- Job: ties the rear ends of two floor rails in the welded base of a welding positioner, and holds down the tail of the spine that carries the machine's post.
- Datum: the member's midpoint; x to the rear, y along the member, z up.
- Rails: upright webs, 120 mm high (z ±60). Their inner faces cross x = 0 at y = ±394.8 and close in toward the rear by 4.5° each.
- Spine: upright bar, 20 mm thick and 120 mm high, butts on the front face at y = 0.
- Base plate: 20 mm thick, lies on top at z = 60 over y ±195; its rear edge is at x = 30.
- Cable strap: lies on top, held by one M6 × 10 screw from above at y = -248. The strap is 1.5 mm thick.
- Load: up to 10 kN upward at the middle.
- Indoors, on a shop floor. 40 a year.

The member is a short beam with its load in the middle: 10 kN × 0.79 m / 4 = 2.0 kN·m. I use rectangular tube because it also resists the twist that the spine brings in at one side. A height of 120 mm matches the spine, so the base plate lies flat on both. A width of 60 mm puts the rear face flush with the plate's edge. With a 6 mm wall the section modulus is about 56 cm³, and the bending stress 35 MPa in S355.

It is sawn from stock tube. Both ends are mitred by 4.5°, so that they meet the converging webs without a wedge-shaped gap to fill with weld. The length is 789.6 mm on the centreline.

The strap's screw needs no nut inside the closed tube. One M6 hole is tapped through the top wall at y = -248, where 6 mm of steel gives a full diameter of thread.

The model, in FreeCAD:

```python
"""Rear cross member.

The tube is modelled along x: its x is the brief's y, its y points to the front, and z is the same.
RAIL_X, REAR_CROSS_X and the x of cross_half run to the rear from the axis of the machine's table.
"""

import math
import FreeCAD as App
import Part
from FreeCAD import Vector

RAIL_X = 204
RAIL_Y = 444
RAIL_SPLAY = 4.5
WEB_T = 8
WEB_H = 120
MEMBER_W, MEMBER_WALL, MEMBER_R = 60, 6, 9
REAR_CROSS_X = 778
STRAP_Y = -270
STRAP_SCREW = 22


def cos(a):
    return math.cos(math.radians(a))


def tan(a):
    return math.tan(math.radians(a))


def cross_half(x):
    """From the middle of the base to a rail's web, at x."""
    return RAIL_Y - (x - RAIL_X) * tan(RAIL_SPLAY) - WEB_T / 2 / cos(RAIL_SPLAY)


def rounded_bar(x, length, width, height, radius):
    """Bar along x from the given x, with its long edges rounded."""
    bar = Part.makeBox(length, width, height, Vector(x, -width / 2, -height / 2))
    return bar.makeFillet(radius, [e for e in bar.Edges if e.BoundBox.XLength > length / 2])


def sawn_tube(width, start, end, start_mitre, end_mitre):
    """Rectangular tube along x, between two mitres."""
    x, length = start - width, end - start + 2 * width
    tube = rounded_bar(x, length, width, WEB_H, MEMBER_R).cut(
        rounded_bar(x, length, width - 2 * MEMBER_WALL, WEB_H - 2 * MEMBER_WALL, MEMBER_R - MEMBER_WALL)
    )
    outline = Part.makePolygon([
        Vector(start - width * tan(start_mitre), -width, -WEB_H),
        Vector(end - width * tan(end_mitre), -width, -WEB_H),
        Vector(end + width * tan(end_mitre), width, -WEB_H),
        Vector(start + width * tan(start_mitre), width, -WEB_H),
        Vector(start - width * tan(start_mitre), -width, -WEB_H),
    ])
    return tube.common(Part.Face(outline).extrude(Vector(0, 0, 2 * WEB_H)))


member = sawn_tube(MEMBER_W, -cross_half(REAR_CROSS_X), cross_half(REAR_CROSS_X), -RAIL_SPLAY, RAIL_SPLAY)
# through the top wall only
hole = Part.makeCylinder(3, 3 * MEMBER_WALL, Vector(STRAP_Y + STRAP_SCREW, 0, WEB_H / 2 - 2 * MEMBER_WALL))

result = member.cut(hole)
Part.show(result)
```
